- Closes the bottom frame of a walking robot's body at the front and at the rear.
- It fits between two side members, flat bars 8 mm thick and 20 mm high, whose inner faces are 186.6 mm apart.
- Two upright posts, 20 mm wide and 5 mm thick, stand on it with their centres 83.3 mm either side of its middle. Their outer faces lie flush with its outer face, against the end panel.
- The floor sheet lies directly below and is fastened elsewhere.
- At the front, the posts bring down the weight of a 7.1 kg arm, 35 N each.
- Needed: two a year, for dry outdoor use.

A plain bar is enough. Each post stands 10 mm from a supported end, so its 35 N bends the bar by only 0.35 N m, under 1 MPa in an 8 x 20 mm section. Welding sets the size instead: 8 mm leaves a 3 mm ledge behind the 5 mm post for a fillet, and a height of 20 mm lines up with the side members at top and bottom.

The bar is 6061-T6 flat, sawn square to 186.6 mm and welded between the side members. Nothing screws into it, so it has no holes. After the saw it needs only chamfers for the welds that the sheets cover.

The part in build123d (millimetres):

```python
"""Sill end."""

from math import atan2, degrees, radians, tan
from build123d import *

END_W = 205
MID_W = 450
STRAIGHT, TAPER = 195, 145  # sections of the plan, along the body
LENGTH = 3 * STRAIGHT + 2 * TAPER
SKIN = 1.2
BAR_T = 8
BAR_W = 20
ANGLE = degrees(atan2((MID_W - END_W) / 2, TAPER))  # of the tapers
SKEW = SKIN * tan(radians(ANGLE / 2))
PLAN = [(MID_W / 2, STRAIGHT / 2), (END_W / 2, STRAIGHT / 2 + TAPER), (END_W / 2, LENGTH / 2)]  # a quarter, outside
INSIDE = [(x - SKIN, y - less) for (x, y), less in zip(PLAN, (SKEW, SKEW, SKIN))]
LEAD_IN = 0.5
CLEARANCE = {3: 3.4, 4: 4.5, 5: 5.5, 6: 6.6, 8: 9}
SUNK = 2.24  # ISO 10642 head over the thread's diameter
POINT = tan(radians(20)) / 2  # height of a 140 degree drill point over its diameter


def pilot_of(row):
    """Diameter and full depth of the drill that goes first."""
    if row.kind == "tapped":
        return round(row.d - row.pitch, 2), row.depth + 2 * row.pitch * row.blind
    if row.kind == "reamed":
        return round(row.d - 0.2, 1), row.depth + 0.6 * row.blind
    return row.d, row.depth


def mouth_of(row):
    """Diameter of the 90 degree chamfer or countersink, if there is one."""
    if isinstance(row.head, (int, float)):
        return row.head
    if row.head == "sunk":
        return SUNK * next(d for d in CLEARANCE if CLEARANCE[d] == row.d)
    return row.d + 2 * LEAD_IN if row.kind in ("bored", "reamed", "lead-in") and row.head != "plain" else None


def cut_holes(table):
    """Cuts a table of holes from the part that is being built."""
    for row in table:
        r, (pilot, deep), mouth = row.d / 2, pilot_of(row), mouth_of(row)
        if mouth:
            side = [(mouth / 2, 0), (r, r - mouth / 2)]
        elif isinstance(row.head, tuple):
            side = [(row.head[0] / 2, 0), (row.head[0] / 2, -row.head[1]), (r, -row.head[1])]
        else:
            side = [(r, 0)]
        side.append((r, -row.depth))
        if deep > row.depth:
            side += [(pilot / 2, -row.depth), (pilot / 2, -deep)]
        outline = [(0, 0), *side, (0, -deep - POINT * pilot * row.blind)]
        cutter = Solid.revolve(Face(Wire.make_polygon([(x, 0, z) for x, z in outline])), 360, Axis.Z)
        with Locations(*row.places):
            add(cutter, mode=Mode.SUBTRACT)


SILL_END_L = 2 * (INSIDE[2][0] - BAR_T)
length = SILL_END_L
width = BAR_T
height = BAR_W
wall = 0
holes = ()

with BuildPart() as bar:
    Box(length, width, height)
    if wall:
        Box(length, width - 2 * wall, height - 2 * wall, mode=Mode.SUBTRACT)
    cut_holes(holes)

result = bar.part
```
